Where a guitar's strap button is screwed to the painted, slightly curved edge of the body, something must keep the metal from marking the paint and take up the curve. The button's foot is 11 mm across and its head 12 mm, and a 3.5 mm wood screw passes through the middle. Two go on each guitar, 6,000 a year, and they stay clamped while the strap tugs and swivels.

Felt is soft enough not to scratch paint, and it squeezes to the curve of the edge under the screw's clamping.

The washer is 12 mm across: 0.5 mm beyond the button's foot all round, so metal doesn't reach the paint if the two sit a little off centre, yet no wider than the button's head. The 3.8 mm hole slips over the screw.

At 1 mm thick it fills the small gap under a flat foot on a curved edge, while the button still clamps firmly.

The ring is 4.1 mm wide, broad enough to be cut cleanly from sheet with a simple steel-rule die.

The model, in CadQuery:

```python
"""Felt washer."""

import math

import cadquery as cq

BODY_T = 44
JACK_ARC = [(-108, -139), (-91, -151), (-72, -159)]
BODY_OUTLINE = [(-41, -163.5), (-15, -160), (23, -147), (71, -120), (106, -111.5), (127, -114), (169, -130), (205, -136), (231, -131),
                (243, -123.5), (246.5, -114), (238, -105), (209, -96), (189, -83), (180, -60), (189, -39), (207, -30), (228, -27),
                (248, -25), (258, -16), (260, 0), (259, 17), (255, 26), (249, 31), (245, 38), (247.5, 46), (262, 72), (267, 95), (257, 122),
                (238, 134), (215, 135.5), (192, 131), (150, 116), (121, 109), (79, 122), (17, 152), (-38, 164), (-70.5, 159.5),
                (-103.5, 139.5), (-127, 107), (-140, 72), (-148.5, 0), (-147.5, -45), (-143, -76), (-130, -112)]
STRAP_AT = (-148.5, 0)
STRAP_D = 12
STRAP_HOLE = 3.8
FELT_T = 1


def on_edge(point):
    """A place on the body's side, half way down, with z outward."""
    arc = cq.Edge.makeThreePointArc(*[cq.Vector(*p) for p in JACK_ARC])
    points = [JACK_ARC[-1], *BODY_OUTLINE, JACK_ARC[0]]
    edge = cq.Edge.makeSpline(
        [cq.Vector(*p) for p in points],
        tangents=[arc.tangentAt(1), arc.tangentAt(0)],
        scale=False,
    )
    # the spline's parameter is the chord length summed from point to point
    i = points.index(point)
    param = sum(math.dist(a, b) for a, b in zip(points[:i], points[1:i + 1]))
    along = edge.tangentAt(param, mode="parameter")
    return cq.Plane(origin=(*point, -BODY_T / 2), xDir=along, normal=(along.y, -along.x, 0))


result = (
    cq.Workplane(on_edge(STRAP_AT))
    .workplane(offset=-0.2)
    .circle(STRAP_D / 2)
    .circle(STRAP_HOLE / 2)
    .extrude(FELT_T)
)
```
